A 13.56 MHz matching network needs an earthed housing behind a vacuum chamber. Positions in mm: across, behind and up from the chamber's axis at its rear cap's face.

- Cap, radius 80: M4 threads at ±39 across, 40 and 52 up, driven from behind; they also carry the RF return. A live feedthrough with a 46 flange sits 28 up.
- Four M4 pillars: tops at −10 up; −104 and 144 across; 14 and 148 behind.
- Two capacitors, 38 to 137 behind: axes ±76 across, 40 up; feet at −8 up. Their vanes reach 30 from the axis, at up to 2.5 kV on the left.
- Couplings of 22 diameter leave rearward to outside motors, 0.26 N m each.
- A coil lies between the capacitors, a detector with jack at the right.
- Room: −120 to 188 across, −14 to 90 up, to 185 behind.
- A lid opens upward. A switch on the right wall, 76 behind and 75 up, cuts the RF power when it lifts.
- The housing also carries the motors' brackets, on M3 screws in the rear wall ±29 from each capacitor's axis and 24 under it; a shield between the right capacitor and the detector; that capacitor's earth strap, on an M4 screw in the front wall at 98 across and 70 up; and a grommet for wires in the front and the rear wall.
- 120 a year.

The housing has to screen, carry the capacitors in line with their motors and return the RF current to the cap. It is one laser-cut blank of 5052-H32, 2 thick, bent into a tray of 272 × 162 × 94. The alloy bends at an inside radius of 2, and bare aluminium gives earth contact under the cap's screws and at the lid.

- **Lips:** 18 wide, turned outward at front and rear, so the lid's screws stay outside the live space. The front lip passes 2 above the cap.
- **Corners:** the walls meet with gaps of 0.5 above small reliefs, tiny against a wavelength of 22 m.
- **Left wall:** 8 from the vanes, so 2.5 kV sees only 0.3 kV/mm on average.
- **Front wall:** a hole of 50 clears the feedthrough's flange by 2.
- **Rear wall:** holes of 24 let the couplings turn with 1 to spare. Holes of 6 lie in line with the cap's screws, so a long key reaches them.

The part in CadQuery (millimetres):

```python
"""Matching box. One blank: a floor, four walls and two lips for the lid. Origin: the middle of the underside."""

import math

import cadquery as cq

SIDES = (-1, 1)
CORNERS = [(a, b) for a in SIDES for b in SIDES]
CLEAR = {3: 3.4, 4: 4.5, 5: 5.5, 6: 6.6}
CASE = 500
PLATE_T = 12
FOOT_H, POST_H = 26, 180
DECK = FOOT_H + PLATE_T
PANEL_SET_BACK = 2
PANEL_OUT = CASE / 2 - PANEL_SET_BACK
CHAMBER_X, CHAMBER_Z = -126, DECK + POST_H / 2
RIM_PROUD = 8
RIM_Y = -PANEL_OUT - RIM_PROUD
CHAMBER_L = 214
CAP_Y = RIM_Y + CHAMBER_L
CAP_T = 18
CAP_OUT = CAP_Y + CAP_T
FEED_UP = 28
FEED_FLANGE_D = 46
BOX_LEFT, BOX_RIGHT, BOX_REAR, BOX_UNDER, BOX_TOP, BOX_T, BOX_LIP = -242, 30, 138, 118, 212, 2, 18
BOX_X = (BOX_LEFT + BOX_RIGHT) / 2
BOX_Y = (CAP_OUT + BOX_REAR) / 2
BOX_W, BOX_L, BOX_H = BOX_RIGHT - BOX_LEFT, BOX_REAR - CAP_OUT, BOX_TOP - BOX_UNDER
BOX_SCREWS = [(s * 39, w) for s in SIDES for w in (40, 52)]  # a long key passes the rear wall, between coil and capacitor
KEY_HOLE = 6
PILLARS = [(BOX_X + a * (BOX_W / 2 - 12), BOX_Y + b * (BOX_L / 2 - 14)) for a, b in CORNERS]
LID_SCREWS = [(BOX_X + x, BOX_Y + s * (BOX_L / 2 + 11)) for x in (-120, 0, 120) for s in SIDES]
CAPACITOR_XS, CAPACITOR_Y, CAPACITOR_Z = [CHAMBER_X + s * 76 for s in SIDES], 14, 168  # tune, load
END_PLATE_T = 8
END_PLATE_SCREW = 14
STATOR_L = 83
CAPACITOR_L = STATOR_L + 2 * END_PLATE_T
WIPER_ARM = 22
COUPLING_D = 22
BRACKET_HOLES = [(s * 29, -24) for s in SIDES]
WIPER_XS = [x + WIPER_ARM for x in CAPACITOR_XS]
EARTH_STRAP_AT = (WIPER_XS[1], CAPACITOR_Z + 30)  # on the box's front wall
SHIELD_X = -16
SHIELD_SCREWS = [(SHIELD_X + 13, y) for y in (-2, 122)]
LID_SWITCH_Y = 52
SWITCH_SLOT = 2.6
JACK_Y = 4
JACK_Z = 154
BOX_GROMMET_X, LOOM_Z = 10, 185  # the looms cross the walls at this height
BOX_GROMMETS = [(BOX_GROMMET_X, LOOM_Z), (BOX_GROMMET_X - 4, 156)]  # front wall, rear wall
DETECTOR_X = 8
DETECTOR_Y = 66
DETECTOR_HOLES = [(a * 12, b * 41) for a, b in CORNERS]
DETECTOR_POSTS = [(DETECTOR_X + x, DETECTOR_Y + y) for x, y in DETECTOR_HOLES]
SWITCH_HOLES = [(s * 11.1, -s * 5.15) for s in SIDES]
SWITCH_PRESSED = 9
LID_SWITCH_Z = BOX_TOP - SWITCH_PRESSED
GROMMET_HOLE = 25
BRACKET_SCREWS = [(x + u, CAPACITOR_Z + w) for x in CAPACITOR_XS for u, w in BRACKET_HOLES]
END_PLATE_SCREWS = [(x + s * END_PLATE_SCREW, CAPACITOR_Y + y) for x in CAPACITOR_XS for y in (END_PLATE_T / 2, CAPACITOR_L - END_PLATE_T / 2) for s in SIDES]


def on_axis(across, up):
    """A point of the product's front view, measured from the chamber's axis."""
    return (CHAMBER_X + across, CHAMBER_Z + up)


def drill(wall, points, d):
    """Drills through one sheet, at points of the workplane wall."""
    return wall.pushPoints(points).circle(d / 2).extrude(BOX_T)


half, corner = BOX_T / 2, 2 * BOX_T
x, y = BOX_W / 2 - half, BOX_L / 2 - half
out_x, out_y, lip = BOX_W / 2, BOX_L / 2, BOX_L / 2 + BOX_LIP
in_x, in_y = out_x - BOX_T, out_y - BOX_T

# the bends are one thickness inside, two outside
across = (
    cq.Workplane("XZ", origin=(0, out_y - corner, 0))
    .polyline([
        (-out_x, BOX_H), (-out_x, 0), (out_x, 0), (out_x, BOX_H),
        (in_x, BOX_H), (in_x, BOX_T), (-in_x, BOX_T), (-in_x, BOX_H),
    ])
    .close()
    .extrude(BOX_L - 2 * corner)
    .edges("|Y")
    .edges(cq.selectors.BoxSelector((-out_x, -out_y, half), (out_x, out_y, BOX_T + half)))
    .fillet(BOX_T)
    .edges("|Y and <Z")
    .fillet(2 * BOX_T)
)
along = (
    cq.Workplane("YZ", origin=(corner - out_x, 0, 0))
    .polyline([
        (-lip, BOX_H), (-in_y, BOX_H), (-in_y, BOX_T), (in_y, BOX_T), (in_y, BOX_H), (lip, BOX_H),
        (lip, BOX_H - BOX_T), (out_y, BOX_H - BOX_T), (out_y, 0), (-out_y, 0), (-out_y, BOX_H - BOX_T), (-lip, BOX_H - BOX_T),
    ])
    .close()
    .extrude(BOX_W - 2 * corner)
    .edges("|X")
    .edges(cq.selectors.BoxSelector((-out_x, -out_y - half, half), (out_x, out_y + half, BOX_H - half)))
    .fillet(BOX_T)
    .edges("|X")
    .edges("<Z or >Z")
    .edges(cq.selectors.BoxSelector((-out_x, -out_y - half, -half), (out_x, out_y + half, BOX_H + half)))
    .fillet(2 * BOX_T)
)

# the walls close the corners above the reliefs
side_walls = (
    cq.Workplane("XY", origin=(0, 0, corner + BOX_T))
    .pushPoints([(s * x, 0) for s in SIDES])
    .box(BOX_T, BOX_L - 2 * BOX_T - 1, BOX_H - corner - BOX_T, centered=(True, True, False))
)
end_walls = (
    cq.Workplane("XY", origin=(0, 0, BOX_H / 2))
    .pushPoints([(0, s * y) for s in SIDES])
    .box(BOX_W, BOX_T, BOX_H - 2 * (corner + BOX_T))
)
box = across.union(along).union(side_walls).union(end_walls)

# workplanes on the sheets, in the product's coordinates
front = cq.Workplane("XZ", origin=(-BOX_X, -in_y, -BOX_UNDER))
rear = cq.Workplane("XZ", origin=(-BOX_X, out_y, -BOX_UNDER))
right = cq.Workplane("YZ", origin=(in_x, -BOX_Y, -BOX_UNDER))
floor = cq.Workplane("XY", origin=(-BOX_X, -BOX_Y, 0))
lips = cq.Workplane("XY", origin=(-BOX_X, -BOX_Y, BOX_H - BOX_T))

box = box.cut(drill(front, [on_axis(0, FEED_UP)], FEED_FLANGE_D + 4))
box = box.cut(drill(front, [on_axis(u, w) for u, w in BOX_SCREWS], CLEAR[4]))
box = box.cut(drill(front, [EARTH_STRAP_AT], 5.4))  # clinch nut M4
box = box.cut(drill(rear, [EARTH_STRAP_AT] + [on_axis(u, w) for u, w in BOX_SCREWS], KEY_HOLE))
box = box.cut(drill(rear, [(px, CAPACITOR_Z) for px in CAPACITOR_XS], COUPLING_D + 2))
box = box.cut(drill(rear, BRACKET_SCREWS, 4.2))  # clinch nuts M3
box = box.cut(drill(right, [(JACK_Y, JACK_Z)], 9.7))  # BNC jack

pivot, setting = [(LID_SWITCH_Y + py, LID_SWITCH_Z + pz) for py, pz in SWITCH_HOLES]
slot_angle = math.degrees(math.atan2(pivot[1] - setting[1], pivot[0] - setting[0])) + 90
box = box.cut(drill(right, [pivot], CLEAR[3]))
box = box.cut(right.pushPoints([setting]).slot2D(SWITCH_SLOT + CLEAR[3], CLEAR[3], slot_angle).extrude(BOX_T))

for wall, place in zip((front, rear), BOX_GROMMETS):
    box = box.cut(drill(wall, [place], GROMMET_HOLE))
box = box.cut(drill(floor, PILLARS + END_PLATE_SCREWS, CLEAR[4]))
box = box.cut(drill(floor, SHIELD_SCREWS + DETECTOR_POSTS, 4.2))  # clinch parts M3
box = box.cut(drill(lips, LID_SCREWS, 4.2))

result = box
```
